Dust and splashes must be kept out of the open gap round a small disc brake on a warehouse vehicle. Design the closure.

Measure from the face of a raised bead, 87 across, on the magnet's body. The body is 84 across and ends at 3.85. Then comes the gap, in which nothing is larger than 82.5. A fixed plate, also 84 across, runs from 14.7 to 18.5 and ends against a wider boss. As the brake is adjusted for wear, the bead moves up to 1.85 mm closer to the boss.

It has to come off by hand for inspection and go back on. Expect traces of grease, and an estimated 108 to 119 °C on the metal after an hour of hard driving. Neither the magnet nor the plate turns. We build 1,000 brakes a year.

Both rims are 84 across, so a plain elastic sleeve can close the gap without screws or clips. I mould it in NBR, which stands grease. Heat is the weak point: the estimated 119 °C is at NBR's short-term limit and has to be measured on the first brake.

The bore is 81, so the band is stretched by 3 mm and grips by itself, cold or hot. From 20 to 119 °C NBR grows by about 0.00015 per kelvin, which is 1.2 mm on the bore, and the steel rims grow by only 0.1 mm, so about 1.9 mm of stretch is left at 119 °C. A bore of 83, with 1 mm of stretch, would end up about 0.1 mm loose. Between the rims the stretched wall draws in by only about 0.15 mm a side, which leaves some 0.6 mm to the parts of 82.5 in the gap. The band is 18 long. From the bead it covers 3.85 mm of the magnet's body and 3.3 mm of the plate, and stops 0.5 short of the boss. At full adjustment it is squeezed endwise by 1.35 mm, which the rubber takes.

The wall is 3 mm at the ends and swells to two round ribs, 89.5 across, with a waist between them. The mould parts on that waist, and the rubber is soft enough to be stripped off over the ribs.

The part in CadQuery (millimetres):

```python
"""Dust band. z runs along the brake's axis towards the boss; the bead's face, from which the brief measures, is at z = -103.5."""

import cadquery as cq

BOSS_FACE = -85
BRAKE_D = 84
BEAD = (-106.5, -103.5)
BAND_D, BAND_RIB_D, BAND_RIBS = 87, 89.5, (-98, -90.5)
BAND_STRETCH = 3  # cold; about 1.9 is left at 119 C, as the rubber outgrows the steel


def band_section():
    start, end, bore, foot, crest = BEAD[1], BOSS_FACE - 0.5, (BRAKE_D - BAND_STRETCH) / 2, BAND_D / 2, BAND_RIB_D / 2
    waist = sum(BAND_RIBS) / 2
    return (
        cq.Workplane("XZ")
        .moveTo(foot, end)
        .lineTo(bore, end)
        .lineTo(bore, start)
        .lineTo(foot, start)
        .threePointArc((crest, BAND_RIBS[0]), (foot + 0.3, waist))
        .threePointArc((crest, BAND_RIBS[1]), (foot, end))
        .close()
    )


band = band_section().revolve(360, (0, 0, 0), (0, 1, 0))

result = band
```
